Barrel for the main cylinder of a 60 t press. Datum: press axis, at the crown's underside.

The crown is 80 mm thick, with a 228.1 mm bore that opens to 244 at its lower mouth; the barrel enters from below. It pushes up on the crown with 611 kN at 240 bar, two million times a year. The crown's underside has eight M10 threads on a 276 mm circle. They hold a separate flange, 300 mm across, which draws the barrel up from below: its lip is bored 228.4 mm, and the recess above the lip is 256.4 mm across and 23.5 mm deep.

The piston is 180 mm across and goes in from below; raised, its top is at 381.5, with a 25 mm bevel. A gland with a thread M185 x 3, 45 mm long, starts at -33.5. The rod side's oil space lies from 96.5 to 136.5.

Ports, as angles from the x axis: a G1/2 valve at height 116.5 and 47.3 degrees, sealing 106 mm from the axis; an SAE 1 inch code 61 flange at 411.5 and 132.7 degrees, 95 mm from the axis. 60 a year.

Two million pulses a year rule out a welded cap for me, so I bore the barrel from a solid 42CrMo4 bar, with the end left 52 to 55 mm thick.

M10 screws can't carry 611 kN. Instead a collar, 256 mm across and 24 mm thick, bears up under the crown. Outside the crown's opened mouth it has about 4670 mm² of contact, so 131 MPa. A radius of 8 mm at the collar and 25 mm at the roof ease the two corners that pulse; the second follows the piston's bevel.

Above the crown the barrel is 203 mm across. At 240 bar its 11.5 mm wall sees about 200 MPa of hoop stress.

The rod port needs a flat 106 mm out, beyond the barrel's surface. I leave a small pad there, whose corners stay within 108 mm of the axis and so pass the crown's bore. At that port the bore is widened by 2.5 mm with ramps, so the piston's seal isn't cut on its way in. Two M12 threads on top take lifting eyes.

CAD program (FreeCAD, mm):

```python
"""Upper barrel. Bored from the solid, with a collar that bears under the crown; wide radii at collar and roof bear the pulsing load. The origin is on the press axis at the barrel's lower end, 33.5 below the crown's underside. The cap port lies on x, which is turned by 132.7 degrees from the brief's x axis; the rod port lies at -85.4 degrees from it."""

import math
import FreeCAD as App
import Part
from FreeCAD import Vector

RIGHT = Vector(1, 0, 0)
LEFT = Vector(-1, 0, 0)
UP = Vector(0, 0, 1)
DOWN = Vector(0, 0, -1)
SIDES = (-1, 1)


PITCH = {3: 0.5, 4: 0.7, 5: 0.8, 6: 1, 8: 1.25, 10: 1.5, 12: 1.75, 16: 2, 24: 3}
G12 = (20.96, 1.814, 15, 27, 13, 22)
G34 = (26.44, 1.814, 17, 32, 19, 30)
LIFT_THREAD, LIFT_DEPTH = 12, 24  # for eye bolts
SKIN = 1.5
COLUMN_X, COLUMN_Y = 180, 195
ROOF_Z = 1505
CROWN_T = 80
CROWN_TOP = ROOF_Z - SKIN
CROWN_Z = CROWN_TOP - CROWN_T
UPPER_BORE = 180
BARREL_D, BARREL_Z, CYLINDER_TOP = 203, 1390, 1860
BARREL_SEAT_D, BARREL_SEAT_H, BARREL_COLLAR_D, BARREL_COLLAR_H, BARREL_EYES = 228, 48, 256, 24, [(0, -60), (0, 60)]
BARREL_ROOT_R = 8
BARREL_ROOF_R = 25
ROOF_RECESS_D = 100
UPPER_PISTON_Z = 1725
UPPER_PISTON_H = 80
UPPER_GLAND_THREAD = (185, 3)
UPPER_GLAND_THREAD_L = 45
ROD_PORT_Z, CAP_PORT_Z, CAP_FLAT, ROD_PORT_SEAT, ROD_PAD_W = 1540, 1835, 95, 106, 32
SEAL_RELIEF = 2.5
SEAL_RAMP = 4
ROD_RELIEF_H = 24
COLUMN_ANGLE = math.degrees(math.atan2(COLUMN_Y, COLUMN_X))
ROD_PORT_TURN, CAP_FLAT_Z = 2 * COLUMN_ANGLE - 180, CAP_PORT_Z - 29
ROD_PORT_WAY = App.Rotation(UP, ROD_PORT_TURN).multVec(RIGHT)
PIPE_FLANGE_BOLTS = [(i * 26.2, j * 13.1) for i in SIDES for j in SIDES]


def bore(part, d, starts, way, depth):
    return part.cut([Part.makeCylinder(d / 2, depth, start, way) for start in starts])


def drill(part, d, starts, way, depth):
    """Blind holes that end in the drill's point."""
    tool = turned([(0, 0), (d, 0), (d, depth), (0, depth + 0.3 * d)])
    turn = App.Rotation(UP, way)
    return part.cut([tool.transformed(App.Placement(start, turn).toMatrix()) for start in starts])


def core_drill(d, pitch):
    """The stock drill for a tapped hole."""
    return round(d - pitch + 0.01, 1) if d - pitch < 13 else int(2 * (d - pitch)) / 2


def tap(part, d, starts, way, depth):
    """Blind threads, with three pitches of core hole below them."""
    pitch = PITCH[d]
    part = drill(part, core_drill(d, pitch), starts, way, depth + 3 * pitch)
    return bore(part, d, starts, way, depth)


def screw_socket(thread, mouth, floor):
    """The outline of an inside thread, from its chamfered mouth to the end of its relief."""
    (d, pitch), way = thread, 1 if floor > mouth else -1
    relief = floor - way * 2 * pitch
    return [(d + 2, mouth), (d, mouth + way), (d, relief), (d + 0.5, relief), (d + 0.5, floor)]


def rims(part, *corners):
    """The circular edges about z at these (diameter, height) corners."""
    return [edge for edge in part.Edges if type(edge.Curve) is Part.Circle
            and any(abs(2 * edge.Curve.Radius - d) + (edge.Curve.Center - Vector(0, 0, z)).Length < 0.001 for d, z in corners)]


def turned(profile, base=0):
    """Revolves (diameter, height) points about z; heights count from base."""
    points = [Vector(d / 2, 0, z - base) for d, z in profile]
    return Part.Face(Part.makePolygon(points + points[:1])).revolve(Vector(0, 0, 0), UP, 360)


BARREL_ROOF, CAP_PORT_H = UPPER_PISTON_Z + UPPER_PISTON_H - BARREL_Z, CAP_PORT_Z - BARREL_Z
ROD_PORT = ROD_PORT_WAY * ROD_PORT_SEAT + Vector(0, 0, ROD_PORT_Z - BARREL_Z)
CAP_WAYS = [(24, [Vector(0, 0, BARREL_ROOF + 3)], UP, CAP_PORT_H - BARREL_ROOF + 1), (G34[4], [Vector(CAP_FLAT, 0, CAP_PORT_H)], LEFT, CAP_FLAT)]
BARREL_THREADS = [(10, [Vector(CAP_FLAT, y, CAP_PORT_H + z) for y, z in PIPE_FLANGE_BOLTS], LEFT, 20),
                  (LIFT_THREAD, [Vector(x, y, CYLINDER_TOP - BARREL_Z) for x, y in BARREL_EYES], DOWN, LIFT_DEPTH)]


def seal_relief(d, z, height):
    """The outline of a bore where it is widened past the free size of the piston's seal, with a ramp at each side."""
    return [(d, z - SEAL_RAMP), (d + SEAL_RELIEF, z), (d + SEAL_RELIEF, z + height), (d, z + height + SEAL_RAMP)]


def port_pad(z, height, turn):
    """The flat for the rod port, with flanks that run out into the barrel. It passes through the crown's bore."""
    r, corner = BARREL_D / 2, Vector(ROD_PORT_SEAT, ROD_PAD_W / 2, 0)
    foot = App.Rotation(UP, math.degrees(math.acos(r / corner.Length))).multVec(corner * (r / corner.Length))
    points = [Vector(foot.x, -foot.y, z), Vector(corner.x, -corner.y, z), Vector(corner.x, corner.y, z), Vector(foot.x, foot.y, z)]
    pad = Part.Face(Part.makePolygon(points + points[:1])).extrude(Vector(0, 0, height))
    pad = pad.cut(Part.makeCylinder(r - 5, height, Vector(0, 0, z)))
    return pad.rotated(Vector(0, 0, 0), UP, turn)


thread_z, roof, collar_z = BARREL_Z + UPPER_GLAND_THREAD_L, BARREL_Z + BARREL_ROOF, CROWN_Z - BARREL_COLLAR_H
relief, relief_z = UPPER_BORE + 0.6, roof - BARREL_ROOF_R - 4
part = turned([*screw_socket(UPPER_GLAND_THREAD, BARREL_Z, thread_z), (UPPER_BORE + 1.5, thread_z), (UPPER_BORE, thread_z + 4),
               *seal_relief(UPPER_BORE, ROD_PORT_Z - ROD_RELIEF_H / 2, ROD_RELIEF_H), (UPPER_BORE, relief_z), (relief, relief_z), (relief, roof),
               (ROOF_RECESS_D, roof), (ROOF_RECESS_D, roof + 3), (0, roof + 3), (0, CYLINDER_TOP), (BARREL_D - 6, CYLINDER_TOP), (BARREL_D, CYLINDER_TOP - 3), (BARREL_D, CROWN_TOP),
               (BARREL_SEAT_D, CROWN_Z + BARREL_SEAT_H), (BARREL_SEAT_D, CROWN_Z), (BARREL_COLLAR_D, CROWN_Z), (BARREL_COLLAR_D, collar_z), (BARREL_SEAT_D, collar_z), (BARREL_SEAT_D, BARREL_Z)], BARREL_Z)
part = part.makeFillet(BARREL_ROOT_R, rims(part, (BARREL_SEAT_D, CROWN_Z - BARREL_Z)))
part = part.makeFillet(BARREL_ROOF_R, rims(part, (relief, BARREL_ROOF)))
part = part.makeChamfer(1, rims(part, (BARREL_SEAT_D, 0), (BARREL_COLLAR_D, collar_z - BARREL_Z)))
part = part.fuse(port_pad(ROD_PORT.z - ROD_PAD_W / 2, ROD_PAD_W, ROD_PORT_TURN)).removeSplitter()
part = bore(part, G12[0], [ROD_PORT], -ROD_PORT_WAY, ROD_PORT_SEAT - UPPER_BORE / 2)
part = part.cut(Part.makeBox(BARREL_D - CAP_FLAT, BARREL_D, CYLINDER_TOP - CAP_FLAT_Z, Vector(CAP_FLAT, -BARREL_D / 2, CAP_FLAT_Z - BARREL_Z)))
for way in CAP_WAYS:
    part = drill(part, *way)
for row in BARREL_THREADS:
    part = tap(part, *row)

result = part
Part.show(result)
```
